- Laboratory staff wind an autoclave's 60-minute clockwork timer with this knob and read the setting from it.
- Spindle: 6 mm, with a flat that leaves 4.5 mm. It ends 17 mm outside a plane that touches the round base there.
- Two screw heads beside the spindle, 36 mm apart and 5.6 mm across, end 1.2 mm outside that plane. They should be hidden.
- A round dial field, 62 mm across, surrounds the spindle and must stay visible.
- Motion: 300° to wind, and 30° the other way to a hold position. Torque up to 250 N mm, estimated.
- It pulls off and pushes on from the front, without a visible screw.
- Wiped clean, at the side of a warm housing.
- 2,000 a year.

The knob has to turn a D-shaped spindle with 250 N mm, hide two screws and show a setting. I mould it in PA6-GF30, so shell, grip and D-hole come from one tool.

- **Diameter:** 43 mm. The screw heads reach 36 + 5.6 = 41.6 mm, so it covers them and leaves 9.5 mm of dial visible all round. The fingers need 250 / 21.5 = 12 N.
- **Height:** 21 mm. The underside stands 2 mm outside the plane that touches the base, 0.8 mm clear of the heads.
- **Hub:** a D-hole takes a bought barbed spring clip, 7 mm long. The barbs hold in the plastic and the clip grips the spindle, so no screw shows. A shoulder 15 mm up meets the spindle's end.
- **Shell:** 2.75 mm at the side and 2.5 mm at the face, even enough to limit sink marks; 2° draft.
- **Grip and mark:** twelve flutes 0.5 mm deep. A groove 1 mm wide runs over the edge, so the setting reads from the front and the side.

CAD program (CadQuery, mm):

```python
"""Timer knob. Heights count from its underside, which stands 2 mm outside the plane that touches the base."""

from math import radians, tan
import cadquery as cq

DRAFT = 0.6
TAPER = tan(radians(DRAFT))
TIMER_KNOB = (43, 21, 12, 0, 15)
KNOB_HUB = 10.5
CLIP_L = 7


def rod(d, z0, z1, slope=0.0):
    """A cylinder, or a cone of diameter d at z0 whose radius grows by slope on the way to z1."""
    r0, r1 = d / 2, d / 2 + slope * abs(z1 - z0)
    return (
        cq.Workplane("XZ")
        .polyline([(0, z0), (r0, z0), (r1, z1), (0, z1)])
        .close()
        .revolve(360, (0, 0, 0), (0, 1, 0))
    )


def flatted(d, flat, z0, z1):
    beyond = cq.Workplane("XY", origin=(-d, flat, z0)).box(2 * d, d - flat, z1 - z0, centered=False)
    return rod(d, z0, z1).cut(beyond)


def knob(d, length, flutes, stem, seat):
    """A fluted shell whose hub holds a spring clip for a flatted spindle of 6; a groove over its edge marks its setting."""
    slope, mark = 0.035, 0.5
    floor = lambda z: (d / 2 - slope * z - mark, z)

    flute = rod(d / 2, 3, length + 1, slope).val()
    fluting = (
        cq.Workplane("XY")
        .polarArray(d / 2 + d / 4 - 0.6, 90 + 180 / flutes, 360, flutes)
        .eachpoint(lambda loc: flute.moved(loc))
    )
    groove = (
        cq.Workplane("YZ")
        .polyline([(d / 2 - 5, length), (d / 2 - 5, length - mark), floor(length - mark), floor(length / 3), (d, length / 3), (d, length)])
        .close()
        .extrude(mark, both=True)
    )
    return (
        rod(d, 0, length, -slope)
        .faces(">Z").edges().fillet(1)
        .cut(fluting)
        .cut(rod(d - 5.5, 0, length - 2.5, -slope))
        .union(rod(KNOB_HUB, -stem, length - 2, 0.01))
        .cut(rod(6.8, seat - CLIP_L, -stem, TAPER))
        .cut(flatted(6.6, 1.8, seat - CLIP_L, seat))
        .cut(rod(4.2, seat, length - 2.5, -TAPER).translate((0, -0.8, 0)))
        .cut(groove)
    )


result = knob(*TIMER_KNOB)
```
